A ball screw at 1000 rpm moves the sheet clamps of a punch press, in oil mist and metal dust; this part joins the screw's driven end and its servo motor to a channel-shaped steel beam, against 4.2 kN of peak thrust either way. The axis runs 70 mm from the channel's 20 mm web, midway between flanges 132 mm apart and 145 mm deep. From the bearings' face away from the motor, two angular contact bearings of 30 x 62 x 16 mm end at 32 mm, a 65 mm coupling lies from 55 to 145 mm and is tightened from the open side, and the motor's face is at 169 mm (spigot 110 mm, four M8 on a 145 mm circle); a 90 x 12 mm cap with a 2 mm spigot and four M5 on 75 mm retains the bearings, and we need 40 a year.

Bearings, coupling and motor must share one axis, 70 mm off the web. One block of C45, milled and bored, does this: the bearings' seat and the motor's register are bored in line, so the coupling isn't flexed at every turn. The block is 130 mm wide, which leaves 1 mm at each flange.

The 62 mm seat ends at a 54 mm shoulder, against which the cap clamps the bearings. The cap's 2 mm spigot has only 1 mm to enter, so it presses on the outer rings and not on the housing. Bearings made for pairing may each be 0.25 mm under their width, 0.5 mm together: a cap that stood off by only 0.4 mm would meet the housing and leave them 0.1 mm loose. The cap's recess is therefore bored 11 mm deep, which makes the gap 1 mm and leaves 0.5 mm for errors in the depths of seat and spigot. A 70 mm bore clears the coupling by 2.5 mm all round, and a window of 50 x 90 mm in the open side reaches its screws. The window also lets in oil mist and metal dust, and nothing in the block keeps them from the bearings: so these are a greased pair with seals on both sides of each, in the same 30 x 62 x 16 mm.

Four M8 screws go into the web through deep counterbores. The thrust tips the block; with 103 mm between the screws that is 4.2 kN x 70 / 103 / 2 = 1.4 kN each.

CAD program (build123d, mm):

```python
"""X drive housing."""

import math

from build123d import *

UP = (0, 0, 1)
DOWN = (0, 0, -1)
RIGHT = (1, 0, 0)
FAR = (0, 1, 0)
RUN = 0.05


def record(name, fields):
    """Makes records whose values are called by the names in fields."""
    return lambda *values: type(name, (), dict(zip(fields.split(), values)))


Feed = record("Feed", "d lead length base width motor shaft spigot circle motor_screw motor_l nut flange nut_l nut_circle end_bearings")
Y_AXIS = Feed(40, 40, 1925, 125, 180, 180, (35, 79), 114.3, 200, 12, 270, 63, 93, 110, 78, 1)  # servo 180, ball nut 40
X_AXIS = Feed(50, 80, 2832, 70, 130, 130, (22, 58), 110, 145, 8, 270, 75, 110, 130, 93, 2)  # servo 130; 1000 rpm, and it whirls at 1750
SCREW_BEARING = (30, 62, 16)  # sealed on both sides
BEARING_SHOULDER = 54
CAP_D = 90
CAP_T = 12
COUPLING_ROOM = 70
CAP_SPIGOT, CAP_GAP = 2, 1  # the cap bears on the outer rings only; a pair of them may be 0.5 short, and the rest is for errors in depth
Bolts = record("Bolts", "kind d length places")
CAP = "ISO4762"
FLUSH = "ISO10642"
CLEARANCE = {4: 4.5, 5: 5.5, 6: 6.6, 8: 9, 10: 11, 12: 13.5, 16: 17.5, 20: 22}
PITCH = {4: 0.7, 5: 0.8, 6: 1, 8: 1.25, 10: 1.5, 12: 1.75, 16: 2, 20: 2.5, 24: 3, 30: 3.5}
CAP_HEAD = {4: 7, 5: 8.5, 6: 10, 8: 13, 10: 16, 12: 18, 16: 24, 20: 30, 30: 45}


def aim(point, way, across=None):
    """The place at point whose z axis runs along way."""
    return Location(Plane(origin=point, z_dir=way, x_dir=across))


def bolts(kind, d, length, way, points):
    return Bolts(kind, d, length, [aim(p, way) for p in points])


def ring(circle, count, z, start=0):
    return [(*polar(circle / 2, start + 360 * k / count), z) for k in range(count)]


def polar(r, angle):
    return r * math.cos(math.radians(angle)), r * math.sin(math.radians(angle))


def row(count, pitch, middle=0):
    return [middle + pitch * (k - (count - 1) / 2) for k in range(count)]


def about(middle, size):
    return middle - size / 2, middle + size / 2


def housing_bolts(a, width, *stations):
    d, length = (12, 45) if a == Y_AXIS else (8, 40)
    return bolts(CAP, d, length, FAR, [(u, 25 - a.base, z) for u in row(2, width - 2.5 * d) for z in stations])


def motor_face(a):
    return 111 + a.shaft[1]


def motor_bolts(a):
    return bolts(CAP, a.motor_screw, 30 + 5 * (a.motor_screw > 8), UP, ring(a.circle, 4, motor_face(a) + 14, 45))


DRIVE_HOUSING_BOLTS = {a: housing_bolts(a, a.width, 22, 125) for a in (Y_AXIS, X_AXIS)}
BEARING_CAP_BOLTS = bolts(CAP, 5, 16, DOWN, ring(75, 4, 5.5 - CAP_T, 45))
ADD = Mode.ADD
CUT = Mode.SUBTRACT
BASED, HUNG = (Align.CENTER, Align.CENTER, Align.MIN), (Align.CENTER, Align.CENTER, Align.MAX)
WAYS = {"X": RIGHT, "Y": FAR, "Z": UP}


def section_plane(axis, at):
    """Sections along X are drawn in (y, z), along Y in (x, z), along Z in (x, y)."""
    return {"X": Plane.YZ.offset(at), "Y": Plane.XZ.offset(-at), "Z": Plane.XY.offset(at)}[axis]


def outline(points, plane=Plane.XY):
    """A polygon; a third number rounds that corner, or chamfers it if it is negative."""
    with BuildSketch(plane) as s:
        Polygon(*[q[:2] for q in points], align=None)
        for u, v, r in (q for q in points if len(q) == 3 and q[2]):
            (fillet if r > 0 else chamfer)(s.vertices().sort_by_distance((u, v, 0))[0], abs(r))
    return s.sketch


def rectangle(u, v, r=0):
    return [(u[0], v[0], r), (u[1], v[0], r), (u[1], v[1], r), (u[0], v[1], r)]


def prism(points, axis, span, mode=ADD):
    extrude(outline(points, section_plane(axis, min(span))), abs(span[1] - span[0]), dir=WAYS[axis], mode=mode)


def block(x, y, z, mode=ADD):
    with Locations(tuple(sum(s) / 2 for s in (x, y, z))):
        Box(*(abs(s[1] - s[0]) for s in (x, y, z)), mode=mode)


def turned(points, mode=ADD):
    """A profile of (diameter, z) revolved about z."""
    revolve(outline([(q[0] / 2, *q[1:]) for q in points], Plane.XZ), Axis.Z, mode=mode)


def clear(*groups, sink=0):
    """Clearance holes, countersunk for flush screws, counterbored by sink for cap screws."""
    for b in groups:
        with Locations(*b.places):
            Cylinder(CLEARANCE[b.d] / 2, b.length, align=HUNG, mode=CUT)
            if b.kind == FLUSH:
                Cone(b.d / 2, 1.12 * b.d, 0.62 * b.d, align=HUNG, mode=CUT)
            if sink:
                Cylinder(CAP_HEAD[b.d] / 2 + 1, sink, align=BASED, mode=CUT)


def tap(*groups, over=None):
    """Tapped holes, three pitches deeper than their screws reach."""
    for b in groups:
        with Locations(*b.places):
            Cylinder(b.d / 2, b.length + (math.ceil(3.1 * PITCH[b.d]) if over is None else over), align=HUNG, mode=CUT)


COUPLING_FLOOR, COUPLING_WINDOW = 52, (55, 145)  # the coupling is tightened through the window
a = X_AXIS

face, (_, seat, width), mouth = motor_face(a), SCREW_BEARING, CAP_GAP - CAP_SPIGOT
with BuildPart() as p:
    block(about(0, a.width), (-a.base, a.width / 2), (-CAP_T, face))
    turned([(0, -CAP_T), (CAP_D + 0.2, -CAP_T), (CAP_D + 0.2, mouth), (seat, mouth), (seat, 2 * width), (BEARING_SHOULDER, 2 * width), (BEARING_SHOULDER, COUPLING_FLOOR), (COUPLING_ROOM, COUPLING_FLOOR),
            (COUPLING_ROOM, face - 7), (a.spigot + RUN, face - 7), (a.spigot + RUN, face), (0, face)], CUT)
    prism(rectangle(about(0, 50), COUPLING_WINDOW, 11), "Y", (0, a.width), CUT)
    clear(DRIVE_HOUSING_BOLTS[a], sink=a.base + a.width)
    tap(BEARING_CAP_BOLTS, motor_bolts(a))

result = p.part
```
